- Clear window of a toy oven door, fitted behind the opening.
- The opening is 170 x 146 mm with 8 mm corner radii, in a 9 mm MDF door. Screws may enter the door's inner face by up to 7 mm.
- Datum: the opening's centre. On the inner face other parts begin 104 mm to one side and 110 mm above.
- An oven shelf crosses behind the window, 8.5 mm from the door's inner face. Pane and fixings must clear it.
- Children press on the window from both sides and bang the door. It must not break into sharp pieces.
- Wiped with a damp cloth.
- 10,000 a year.

Safety decides the material. PET sheet is clear and tough, and bends where glass would shatter. At 2 mm thick it can be stamped in one stroke, outline and holes together.

The pane is 198 x 174 mm, so it laps the door by 14 mm on every side. That holds a row of screws midway, 7 mm from both the opening and the pane's edge. It reaches 99 mm from the centre, inside the 104 mm allowed.

A push from outside tries to lift the pane off the door, so its edge is held all round: one hole at each corner and one in the middle of each side, eight in all. They are 3.4 mm wide for 3 mm screws. With pan heads 2.5 mm high the window stands 4.5 mm off the door, 4 mm clear of the shelf.

The corners have an 8 mm radius, so no sharp point is left.

CAD program (CadQuery, mm):

```python
"""Window pane."""

import cadquery as cq

WINDOW_W = 170
WINDOW_H = 146
WINDOW_R = 8
PANE_T, PANE_LAP = 2, 14
CLEAR3 = 3.4
PANE_W, PANE_H = WINDOW_W + 2 * PANE_LAP, WINDOW_H + 2 * PANE_LAP
PANE_HOLES = [(i * (WINDOW_W + PANE_LAP) / 2, j * (WINDOW_H + PANE_LAP) / 2) for i in (-1, 0, 1) for j in (-1, 0, 1) if i or j]

pane = (
    cq.Workplane("XY")
    .rect(PANE_W, PANE_H)
    .extrude(PANE_T)
    .edges("|Z")
    .fillet(WINDOW_R)
    .faces(">Z")
    .workplane(origin=(0, 0, PANE_T))
    .pushPoints(PANE_HOLES)
    .hole(CLEAR3)
)

result = pane
```
